A depth micrometer reaches the bottom of a hole with exchangeable rods. This one serves readings from 0 to 25 mm. Heights are from the gauge's sole.

- Upper stop: a 4 mm bearing ball in the spindle, its lowest point at 50.0 mm for reading 0 and 25.0 mm for reading 25. At reading 0 the rod's tip is flush with the sole.
- Guides: 4.5 mm bores in base and spindle, entered from below through 5.1 mm mouths with 20° slopes. At most 0.05 mm of play.
- Retainer: a split ring of 0.4 mm wire, 4.7 mm outside when free. It must travel with the rod, close to pass the bores, and lie centred 3.7 mm below the ball's contact while pushing the rod upwards.
- Enters a 5 mm hole.
- Thrust up to 100 N.
- Ends 56 HRC or harder.
- 3,000 of this length a year.

With the ball at 50.0 mm and the tip flush at reading zero, the rod is 50 mm long. A diameter of 4.46 mm leaves 0.04 mm of play in the guides.

I use O1 tool steel: turn the ends, harden, grind centreless, then grind to length last, since length is what the gauge measures.

The top narrows to 3 mm over a 2.5 mm cone, which finds its way through the base and into the spindle. Its end is a flat, so the ball touches it at one point.

The ring's groove starts 3.5 mm below the top. The ring bears on that upper wall when it pushes the rod up, which puts its centre at 3.7 mm. The groove is 0.5 mm wide for 0.4 mm wire. Closed in a 4.5 mm bore, the ring is 3.7 mm inside, so a 3.65 mm groove floor lets it close fully. Square walls push it through the mouths. At the groove, 100 N makes only 10 MPa.

CAD program (OpenSCAD, mm):

```openscad
// Rod 25. Rod number step (0 to 7) reads from 25 x step mm; its origin is the flat that meets the ball.

$fn = 96;

STROKE = 25;
RUN = 0.04;
GUIDE_D = 4.5;
SPINDLE_Z = 4.5;
BALL_D = 4;
BALL_Z = 22.5;
ROD_D = GUIDE_D - RUN;
ROD_L = SPINDLE_Z + BALL_Z - BALL_D / 2 + STROKE;  // the shortest is flush with the sole at zero
ROD_TIP_D = 3;
ROD_CONE_L = 2.5;
ROD_HEAD_L = 3.5;
GROOVE_D = 3.65;  // its square walls push the ring through the mouths
GROOVE_W = 0.5;

// Half the section of a turned piece, from [diameter, height] points.
module section(points) {
    polygon([for (p = points) [p[0] / 2, p[1]]]);
}

module rod(step) {
    length = ROD_L + step * STROKE;
    groove_z = -ROD_HEAD_L - GROOVE_W;

    rotate_extrude()
        section([
            [0, 0], [ROD_TIP_D, 0], [ROD_D, -ROD_CONE_L], [ROD_D, -ROD_HEAD_L], [GROOVE_D, -ROD_HEAD_L],
            [GROOVE_D, groove_z], [ROD_D, groove_z], [ROD_D, -length], [0, -length]
        ]);
}

step = 0;

rod(step);
```
